This is the fixed part of a drone's small outrunner motor: it sits on an arm with four M2 screws on a 9 mm circle that enter it by 2 mm, and it carries a stator with a 5.03 mm bore between 3.2 and 7.2 mm above the arm. Two ball bearings, 1.5 × 4 × 2 mm, guide the shaft, with their outermost faces 0.2 and 7.6 mm above the arm; the shaft turns at 33,000 rpm and pulls upward with 2.4 N on the lower bearing, while the stator reacts 13 mN m. The bell and the windings turn or hang from 2.5 mm upward, outside a diameter of 5.7 mm, three 0.9 mm winding leads pass out under the bell between two of the screws, dust and grass get in, and 40,000 are needed a year.

At 33,000 rpm the two bearings must share one axis, so tube and both seats are turned in one holding, from 6061-T6 bar. The seats are 3.99 mm, a light press that doesn't pinch the balls. Between them the bore steps down to 3.3 mm, wide enough for a small hooked tool to reach the far seat. The shaft's upward pull drives the lower bearing against that step, so the retaining compound in the seat doesn't have to carry that pull.

The tube is 5 mm outside, which leaves a 0.5 mm wall and 0.03 mm for bonding the stator. A 5.4 mm shoulder sets the stator's height at 3.2 mm.

The foot is then milled to a cross, 2 mm thick, 0.5 mm below the bell. Its arms are 3.2 mm wide round the M2 threads, which get five turns. The torque puts only 13 / (4 × 4.5) = 0.7 N on each screw, so the web between the arms can be 0.7 mm thin, which leaves 1.8 mm under the bell for the leads.

CAD program (CadQuery, mm):

```python
"""Motor base."""

import math
import cadquery as cq

M2 = 2
MOTOR_PCD = 9  # standard 4 x M2 mounting circle of 11xx motors
BASE_WEB_T, BASE_T, BASE_ARM_W, BASE_CORNER_R = 0.7, 2, 3.2, 1.1
TUBE_D, TUBE_TOP, TUBE_SHOULDER_D, TUBE_STEP_D = 5, 7.6, 5.4, 3.3
LEAD_IN = 0.15
BEARING_D = 4
BEARING_W = 2
SEAT_D = BEARING_D - 0.01  # a light press, with retaining compound; a tighter one would pinch the balls
BEARING_ZS = (0.2, TUBE_TOP - BEARING_W)  # the lower one sits so low that the clip that holds the shaft goes on below the base
STATOR_Z = 3.2


def turned(profile):
    """A body of revolution about z, from (radius, z) points."""
    return cq.Workplane("XZ").polyline(profile).close().revolve(360, (0, 0), (0, 1))


def base_cross():
    half, end = BASE_ARM_W / 2, (MOTOR_PCD + BASE_ARM_W) / 2
    arms = [cq.Workplane("XY").slot2D(2 * end, 2 * half, angle).extrude(BASE_T) for angle in (45, 135)]
    inner = cq.selectors.BoxSelector((-BASE_ARM_W, -BASE_ARM_W, 0), (BASE_ARM_W, BASE_ARM_W, BASE_T))
    return arms[0].union(arms[1]).edges("|Z").edges(inner).fillet(BASE_CORNER_R)


def base_web():
    side = MOTOR_PCD / math.sqrt(2) + BASE_ARM_W
    return cq.Workplane("XY").rect(side, side).extrude(BASE_WEB_T).edges("|Z").fillet(BASE_ARM_W / 2)


seat, step, tube = SEAT_D / 2, TUBE_STEP_D / 2, TUBE_D / 2
lower, upper = BEARING_ZS[0] + BEARING_W, BEARING_ZS[1]
base = (
    base_web()
    .union(base_cross())
    .union(turned([(0, BASE_T), (TUBE_SHOULDER_D / 2, BASE_T), (TUBE_SHOULDER_D / 2, STATOR_Z), (tube, STATOR_Z),
                   (tube, TUBE_TOP - LEAD_IN), (tube - LEAD_IN, TUBE_TOP), (0, TUBE_TOP)]))
    .cut(turned([(0, 0), (seat + LEAD_IN, 0), (seat, LEAD_IN), (seat, lower), (step, lower), (step, upper), (seat, upper),
                 (seat, TUBE_TOP - LEAD_IN), (seat + LEAD_IN, TUBE_TOP), (0, TUBE_TOP)]))
    .cut(cq.Workplane("XY").polarArray(MOTOR_PCD / 2, 45, 360, 4).circle(M2 / 2).extrude(BASE_T))
)

result = base
```
